Close the belt chamber in one leg of a robot's wrist fork, so that dust and hose water stay out and the belt can be reached for service.

Zero is the wrist's bending axis on the leg's milled outer face, x toward the tool. The face runs from x = -404 to 120 and is 144 mm wide with 52 mm corners. The chamber in it is 102 mm wide with round ends centred at x = 0 and -336. Pulleys and belt end 11 mm below the face. The leg is iron and can be tapped anywhere on the land around the chamber, except at x = 76 on the middle line, where a core hole 36 mm wide and 40 mm deep is open in the face and must be covered too.

At x = -404 the face meets the fork's round root, where gripper hoses brush past as the wrist rolls; leave no high step there. The only load is knocks from workpieces. Plan on 150 a year.

Knocks and a sloping tail rule out thin sheet, and 150 a year suits a sand casting in A356. Its outline follows the leg's face, with 2 degrees of draft and a rounded rim.

The cover is 35 mm high. Nothing needs room inside, so the 18 mm pocket is there to save metal. It leaves a roof of 17 mm, which thins to about 10 at the pocket's tail end. At x = -256 the top drops by 5 mm, and from there it slopes from 30 mm to about 4 mm at the end, so hoses meet no high step at the root. The slope would cut away a rim rounded only at the top and leave square edges where the hoses brush past, so all upper edges, those of the tail and of the 5 mm drop too, are rounded to 2 mm on the pattern.

The land is 21 mm wide, which suits eight M6 screws along its middle. Two M8 follow toward the tail and two M12 hold the nose. All heads are sunk below the surface. The M12 seats lie 22 mm above the joint face; at 25 mm their heads would stand 2 mm proud at the nose, where workpieces knock. Only the joint face and screw seats are milled.

The weak spot is the tail: behind the M8 screws, its last 168 mm would rely on sealant, which a knock can break loose. So two more M6 screws, 20 mm long, hold it at x = -340, y = ±60. The cover is 15 mm thick there, and seats 8 mm above the joint face just sink the 6 mm heads; the seats' rims are filed smooth for the hoses. The last 64 mm still rely on sealant, so it needs a hose test.

The model, in FreeCAD:

```python
"""Near cover."""

import FreeCAD as App
import Part
from FreeCAD import Vector
from math import atan2, cos, degrees, radians, sin, tan

CLEARANCE = {3: 3.4, 4: 4.5, 5: 5.5, 6: 6.6, 8: 9, 10: 11, 12: 13.5, 16: 17.5, 20: 22, 24: 26}  # ISO 273
COUNTERBORE = {5: 9.5, 6: 11, 8: 15, 10: 18, 12: 20, 16: 26, 20: 33}  # DIN 974


def polar(radius, angle):
    return radius * cos(radians(angle)), radius * sin(radians(angle))


def oblong(x0, x1, y0, y1, r):
    return (x1 - r, y1 - r, r), (x0 + r, y1 - r, r), (x0 + r, y0 + r, r), (x1 - r, y0 + r, r)


STOCK = 3  # on cast faces that are machined
BREAK = 0.5

NEAR_LEG = oblong(-404, 120, -72, 72, 52)
NEAR_COVER_T = 35
NEAR_PANEL_X = -256
# Screws: spots, size, grip
NEAR_COVER_SCREWS = (tuple((x, y) for x in (-180, -110, -40, 30) for y in (-60, 60)), 6, 28)
NEAR_TAIL_SCREWS = (((-236, -60), (-236, 60)), 8, 26)
NEAR_NOSE_SCREWS = (((90, -35), (90, 35)), 12, 22)
NEAR_END_SCREWS = (((-340, -60), (-340, 60)), 6, 8)  # on the slope; the seats' rims are filed smooth


def wire_of(outline, z):
    """A run of equal circles (x, y, r), counterclockwise, joined by tangents."""
    outs = [degrees(atan2(y1 - y0, x1 - x0)) - 90
            for (x0, y0, _), (x1, y1, _) in zip(outline, (*outline[1:], outline[0]))]
    arcs = []
    for i, (x, y, r) in enumerate(outline):
        start = outs[i - 1]
        sweep = (outs[i] - start) % 360
        points = []
        for angle in (start, start + sweep / 2, start + sweep):
            u, v = polar(r, angle)
            points.append(Vector(x + u, y + v, z))
        arcs.append(points)
    edges = []
    for arc, following in zip(arcs, (*arcs[1:], arcs[0])):
        edges.append(Part.Arc(*arc).toShape())
        edges.append(Part.LineSegment(arc[2], following[0]).toShape())
    return Part.Wire(edges)


def grown(outline, by):
    return tuple((x, y, r + by) for x, y, r in outline)


def drafted(outline, z0, z1, edge=0, draft=2):
    """An outline raised with a foundry's draft, its upper rim rounded."""
    inset = (z1 - z0) * tan(radians(draft))
    body = Part.makeLoft([wire_of(outline, z0), wire_of(grown(outline, -inset), z1)], True, True)
    if edge:
        rim = [e for e in body.Edges if all(abs(v.Z - z1) < 0.01 for v in e.Vertexes)]
        body = body.makeFillet(edge, rim)
    return body


def cast_near_cover():
    part = drafted(NEAR_LEG, -STOCK, NEAR_COVER_T)
    # The tail slopes down to the fork's root
    section = [(-410, 3), (NEAR_PANEL_X, NEAR_COVER_T - 5), (NEAR_PANEL_X + 2, NEAR_COVER_T + 2),
               (-410, NEAR_COVER_T + 2), (-410, 3)]
    profile = Part.makePolygon([Vector(x, -100, z) for x, z in section])
    part = part.cut(Part.Face(profile).extrude(Vector(0, 200, 0))).removeSplitter()
    # The foot of the drop is rounded first, then all upper edges, which hoses and workpieces meet
    foot = NEAR_COVER_T - 5
    part = part.makeFillet(2, [e for e in part.Edges if abs(e.CenterOfMass.z - foot) < 0.1])
    part = part.makeFillet(2, [e for e in part.Edges
                               if all(v.Z > 0 for v in e.Vertexes) and abs(e.CenterOfMass.z - foot) > 1.5])
    return part.cut(drafted(((0, 0, 46), (NEAR_PANEL_X + 30, 0, 46)), -STOCK, 18, 6))


# The underside is milled flat
tools = [Part.makeBox(544, 164, STOCK + 1, Vector(-414, -82, -STOCK - 1))]
for spots, size, grip in (NEAR_COVER_SCREWS, NEAR_TAIL_SCREWS, NEAR_NOSE_SCREWS, NEAR_END_SCREWS):
    for x, y in spots:
        tools.append(Part.makeCylinder(COUNTERBORE[size] / 2, NEAR_COVER_T - grip + 0.5, Vector(x, y, grip)))
        tools.append(Part.makeCylinder(CLEARANCE[size] / 2, grip + 1, Vector(x, y, -0.5)))

solid = cast_near_cover()
for tool in tools:
    solid = solid.cut(tool)

underside = min(solid.Faces, key=lambda face: face.CenterOfMass.z)
result = solid.makeChamfer(BREAK, underside.OuterWire.Edges)
Part.show(result)
```
